On each side of our crawler a scissor lift stands on a rail: one arm pivots at the rail's rear and the other slides along its front. Measure from the rear pivot.

Posts carry the rail at both ends, with M4 threads 311 mm ahead and 24 mm behind, each at 3.5 mm above and 12.5 mm below the pivot. The body's top edge lies 19.5 mm below. The pivot's sleeve is clamped to the rail by an M4 screw. The slider is a 7.95 mm barrel that travels from 294.4 to 171.7 mm ahead, at pivot height. It is captive between a collar and a washer 4.3 mm apart. The rail must stop the lift at both ends of that travel.

If the platform jams under a pipe's crown, the slider presses down with 250 N. Sewage splashes everything. 300 a year.

This is a flat profile with one long slot, so I laser-cut it from 4 mm stainless 304. That leaves the captive slider 0.3 mm of side play and needs no coating, which the slider would wear through.

The slot is 8.3 mm wide for the 7.95 mm barrel. Its end centres lie 294.3 and 171.8 mm ahead, so the barrel meets the round ends just as the travel is used up, and no separate stops are needed.

The plate is 346 mm long and reaches from 11.5 mm above the pivot to 19.2 mm below, which clears the body by 0.3 mm. With 250 N at the slot's rear end, the bending moment between the posts is about 20 N·m. The slot parts the section into two strips, 7.35 and 15.05 mm high, which also bend singly along its 122.5 mm. The front post carries 146 N, of which the stiffer lower strip takes 131 N: 131 N × 61 mm / 151 mm³ gives 53 N/mm². The whole section's bending, 11.4 N·m at mid-slot, adds 18. That makes roughly 71 N/mm², about a third of the 205 N/mm² at which 304 yields.

The 4.1 mm pivot hole is drilled in a jig after cutting, because the lift's geometry is measured from it.

The model, in FreeCAD:

```python
"""Lower rail. x runs rearward and y up, from a point 154 mm ahead of the rear pivot and level with it; z runs through the plate."""

from math import cos, hypot, radians, sin
import FreeCAD as App
import Part
from FreeCAD import Vector

SIDES = (1, -1)  # the slot's front and rear end


def polar(r, angle):
    return r * cos(radians(angle)), r * sin(radians(angle))


CLEAR = {2: 2.4, 2.5: 2.9, 3: 3.4, 4: 4.5, 5: 5.5, 6: 6.6, 8: 9}
TYRE_R = 115
BODY_FRONT = -159
BODY_H = 39
BODY_REAR = 180
ARM = 300
PLATE_T = 4
ARM_ANGLE = 35.5
PIVOT_Y = 154
PIVOT_Z = 173.5
SLOT_W = 8.3
POST_LEG = 3.5
RAIL_SCREW_Y = 2
RAIL_SCREW_Z = (7, 23)
LOWER_RAIL = (-19.2, 11.5)
LEVER = 48
LEVER_ANGLE = 27
CLEVIS_Y = -93
CLEVIS_Z = -22.7
STROKE = (-16.5, 16)


def rod_eye(angle):
    """Where the lift's actuator pushes on its lever at an arm angle, seen from the pin at the actuator's other end; its stroke sets the slider's travel."""
    down, forward = polar(LEVER, LEVER_ANGLE + ARM_ANGLE - angle)
    return PIVOT_Y - forward - CLEVIS_Y, -down - CLEVIS_Z


REACH = hypot(*rod_eye(ARM_ANGLE))
ARM_RANGE = [min((k / 100 for k in range(500, 6500)), key=lambda a: abs(hypot(*rod_eye(a)) - REACH - s)) for s in STROKE]
SLOT_Y = [PIVOT_Y - polar(ARM, a)[0] + s * 0.15 for a, s in zip(ARM_RANGE, SIDES)]


def box_outline(a0, a1, b0, b1, r, height):
    """A plate on z = 0 with its upright edges rounded."""
    box = Part.makeBox(a1 - a0, b1 - b0, height, Vector(a0, b0, 0))
    return box.makeFillet(r, [e for e in box.Edges if e.BoundBox.ZLength > height / 2])


def slot(x0, x1, width, height):
    """A round-ended slot along x between two end centres."""
    r = width / 2
    wire = Part.Wire([
        Part.LineSegment(Vector(x0, -r, 0), Vector(x1, -r, 0)).toShape(),
        Part.Arc(Vector(x1, -r, 0), Vector(x1 + r, 0, 0), Vector(x1, r, 0)).toShape(),
        Part.LineSegment(Vector(x1, r, 0), Vector(x0, r, 0)).toShape(),
        Part.Arc(Vector(x0, r, 0), Vector(x0 - r, 0, 0), Vector(x0, -r, 0)).toShape(),
    ])
    return Part.Face(wire).extrude(Vector(0, 0, height))


def bore(shape, points, d, depth):
    """Round holes up from z = 0."""
    return shape.cut([Part.makeCylinder(d / 2, depth, Vector(x, y, 0)) for x, y in points])


LOWER_RAIL_SCREWS = [(y, TYRE_R + BODY_H + z - PIVOT_Z) for y in (BODY_FRONT + RAIL_SCREW_Y, BODY_REAR - RAIL_SCREW_Y) for z in RAIL_SCREW_Z]


def rail(front, rear, edges):
    plate = box_outline(front, rear, *edges, 2, PLATE_T)
    return plate.cut(slot(*SLOT_Y, SLOT_W, PLATE_T))


plate = rail(BODY_FRONT - POST_LEG, BODY_REAR + POST_LEG, LOWER_RAIL)
plate = bore(plate, LOWER_RAIL_SCREWS, CLEAR[4], PLATE_T)
plate = bore(plate, [(PIVOT_Y, 0)], 4.1, PLATE_T)

result = plate
Part.show(result)
```
